The frame is the middle of a servo motor's housing: it holds the stator and takes its heat. Datum: centre of the front end; z runs to the rear, y up, x right seen from the rear.

- End brackets, 60 mm square, at z = 0 and 63; spigots 54.92 mm (front) and 55.92 mm (rear), 3 mm long, each with a 1 mm O-ring.
- Stator: 56.08 mm across, z = 9.5 to 49.5, entering from the rear; its front end needs 55 mm. Torque 4.46 N m, heat 58 W.
- Four M3 screws run through on a 63.5 mm circle, at 31.5° and every 90°.
- Mounting screws and their key pass down the corners: 10 mm round, on a 70 mm circle.
- Power connector on top, y = 30, z = 57.8: nose 15.7 × 4.1 mm; M2 studs at x = ±13, 2.8 mm deep, outside its gasket.
- Earth screw M3 at x = -12, z = 45.8, on bare metal.
- IP65; 90 °C; 100,000 a year.

Corner channels and screw passages run the whole length, so an extrusion gives them without machining. 6063-T6 conducts heat well. The tube is sawn to 63 mm, bored, milled and tapped. It is painted outside, except where the gasket and the earth contact lie.

The rear bore is 56 mm, 0.08 less than the stator. Heated to 160 °C the frame slips over it. Cold, the grip strains the wall by 0.08 / 56, or about 100 MPa on average, and more where it is thin. Torque asks for only 4.46 / 0.028 = 159 N of friction. A step to 55 mm at z = 9.5 stops the stator.

Each mouth is widened by 0.75 mm in radius over 1.3 mm for its O-ring. Four 3.4 mm holes pass the screws, and four more keep the walls even.

The connector's window is 16 × 4.4 mm. The M2 holes stay blind at 3.4 mm, since they lie outside the gasket. The earth screw's hole goes through, and the stator closes it.

The part in CadQuery (millimetres):

```python
"""Frame. Extruded tube, origin on its front end"""

import math
import cadquery as cq

SQUARE = 60
BOLT_PCD = 70
TIE_PCD, TIE_ANGLE = 63.5, 31.5
FRAME_FRONT, FRAME_REAR = 8, 71
STACK_FRONT = 17.5
CHANNEL_R = 5  # corner channels pass the heads of M5 mounting screws
EDGE_R = 1.5
LEAD_IN = 0.3
FRONT_BORE, STATOR_D = 55, 56  # the step between them stops the stator
TIE_HOLE = 3.4
SEAL_DEPTH = 0.75
SEAL_WIDTH = 1.3
COVER_ANGLE = 90 - TIE_ANGLE
POWER_Z = 65.8
POWER_WINDOW = 16
WINDOW_W = 4.4
WINDOW_R = 1.7
POWER_JACKS = 26
JACK_D = 2
JACK_DEPTH = 3.4  # blind in the frame, since these holes lie outside the gasket
EARTH_AT = (-12, 12)  # the screw, beside and in front of the power receptacle's middle
EARTH_D = 3


def section(*points):
    """Half a section, (radius, z), revolved about z."""
    return cq.Workplane("XZ").polyline(points).close().revolve(360, (0, 0, 0), (0, 1, 0))


def frame_body(length):
    """The square of the body, with a channel down each corner."""
    channels = (
        cq.Workplane("XY")
        .polarArray(BOLT_PCD / 2 + CHANNEL_R * math.sqrt(2), 45, 360, 4, rotate=False)
        .rect(4 * CHANNEL_R, 4 * CHANNEL_R)
        .extrude(length)
        .edges("|Z")
        .fillet(CHANNEL_R)
    )
    return (
        cq.Workplane("XY")
        .rect(SQUARE, SQUARE)
        .extrude(length)
        .cut(channels)
        .edges("|Z")
        .filter(lambda e: max(abs(e.Center().x), abs(e.Center().y)) > SQUARE / 2 - LEAD_IN)
        .fillet(EDGE_R)
    )


def frame_extrusion(length):
    """The extruded section: four holes pass the tie screws, four more keep the walls even."""
    body = frame_body(length)
    for angle in (TIE_ANGLE, COVER_ANGLE):
        body = body.cut(
            cq.Workplane("XY")
            .polarArray(TIE_PCD / 2, angle, 360, 4)
            .circle(TIE_HOLE / 2)
            .extrude(length)
        )
    return body


def frame_bore():
    """(radius, z) from the front end to the rear: seal seat, spigot bore, shoulder, stator bore, seal seat."""
    length, shoulder = FRAME_REAR - FRAME_FRONT, STACK_FRONT - FRAME_FRONT

    def mouth(r):
        return [(r + SEAL_DEPTH + LEAD_IN, 0), (r + SEAL_DEPTH, LEAD_IN), (r + SEAL_DEPTH, SEAL_WIDTH),
                (r + LEAD_IN, SEAL_WIDTH), (r, SEAL_WIDTH + LEAD_IN)]

    rear = [(r, length - z) for r, z in reversed(mouth(STATOR_D / 2))]
    return [*mouth(FRONT_BORE / 2), (FRONT_BORE / 2, shoulder), (STATOR_D / 2, shoulder), *rear]


def top_plane(y, z):
    """A seat that looks up, with its x along the motor's."""
    return cq.Plane(origin=(0, y, z), xDir=(1, 0, 0), normal=(0, 1, 0))


length = FRAME_REAR - FRAME_FRONT
seat = top_plane(SQUARE / 2, POWER_Z - FRAME_FRONT)

window = (
    cq.Workplane(seat)
    .rect(POWER_WINDOW, WINDOW_W)
    .extrude(-SQUARE / 4)
    .edges("|Y")
    .fillet(WINDOW_R)
)
jacks = cq.Workplane(seat).rarray(POWER_JACKS, 1, 2, 1).circle(JACK_D / 2).extrude(-JACK_DEPTH)
# the stator closes its inner end
earth = cq.Workplane(seat).center(*EARTH_AT).circle(EARTH_D / 2).extrude(-SQUARE / 4)

result = (
    frame_extrusion(length)
    .cut(section((0, 0), *frame_bore(), (0, length)))
    .cut(window)
    .cut(jacks)
    .cut(earth)
)
```
